Steel tube slides lengthwise through a chuck at up to 1.33 m/s while four rollers press on it. Design the roller.

1. It turns on a fixed, hardened and ground 16 mm axle in a fork 91 mm wide.
2. The fork's nose reaches 16 mm from the axle's middle toward the tube. Only the roller may touch the tube.
3. A second pair of rollers crosses this one. Its axles lie 49 mm further along the tube, and the rollers must not touch.
4. Load: 700 N of clamping plus half of a 150 kg bar, together about 1,440 N.
5. The tube brings scale, burrs and cutting dust.
6. Round and square tube must run true, so the tread runs true to the bearings.
7. 480 a year.

The roller is 40 mm in diameter. It stands 4 mm past the fork's nose and leaves 9 mm to the crossing pair. At 1.33 m/s it turns at about 640 rpm.

Needle bearings suit the small space: two drawn cups of 16 x 22 x 16 mm, pressed into seats at the ends. They run directly on the hard axle. Each seat is 17 mm deep, so the cup lies 1 mm inside the end face. Between the seats an 18 mm bore clears the axle. The cups are HK1616-2RS, greased and with a lip seal at both ends. Open HK1616 cups are the same size, but cutting dust gets in by the 0.5 mm gaps beside the fork, and nothing would keep it from their needles.

At 90 mm long the roller fills the fork with 0.5 mm a side and gives square tube a wide line of contact.

42CrMo4 is turned, then hardened against scale and burrs. Tread and seats are ground afterwards, so that they run true to each other.

The part in build123d (millimetres):

```python
"""Chuck roller."""

import itertools
from build123d import *

ROLLER_D, ROLLER_L, ROLLER_AXLE, ROLLER_SEAT = 40, 90, 16, (22, 17)
ROLLER_FIT = ROLLER_SEAT[0] - 0.018  # the middle of N6, which gives a drawn cup its running clearance
X, Y, Z = Vector(1, 0, 0), Vector(0, 1, 0), Vector(0, 0, 1)
CUT = Mode.SUBTRACT
HERE = [Location()]


def both(size):
    """The two ends of a size that lies about zero."""
    return (-size / 2, size / 2)


def spots(way, *axes):
    """Places on a grid of x, y and z values, each with its own z along the way."""
    values = [v if isinstance(v, (list, tuple)) else [v] for v in axes]
    return [Location(Plane(p, x_dir=Y if abs(way.X) else X, z_dir=way)) for p in itertools.product(*values)]


def raised(places, height):
    return [place * Pos(0, 0, height) for place in places]


def rod(d, start, end, places=HERE, mode=Mode.ADD):
    with Locations(*raised(places, (start + end) / 2)):
        Cylinder(d / 2, abs(end - start), mode=mode)


def bore(d, start, end, places=HERE):
    rod(d, start, end, places, CUT)


with BuildPart() as roller:
    rod(ROLLER_D, *both(ROLLER_L))
    chamfer(roller.edges().filter_by(GeomType.CIRCLE), 1)
    bore(ROLLER_AXLE + 2, *both(ROLLER_L))
    bore(ROLLER_FIT, ROLLER_L / 2 - ROLLER_SEAT[1], ROLLER_L / 2, HERE + spots(-Z, 0, 0, 0))  # two sealed needle bearings HK1616-2RS

result = roller.part
```
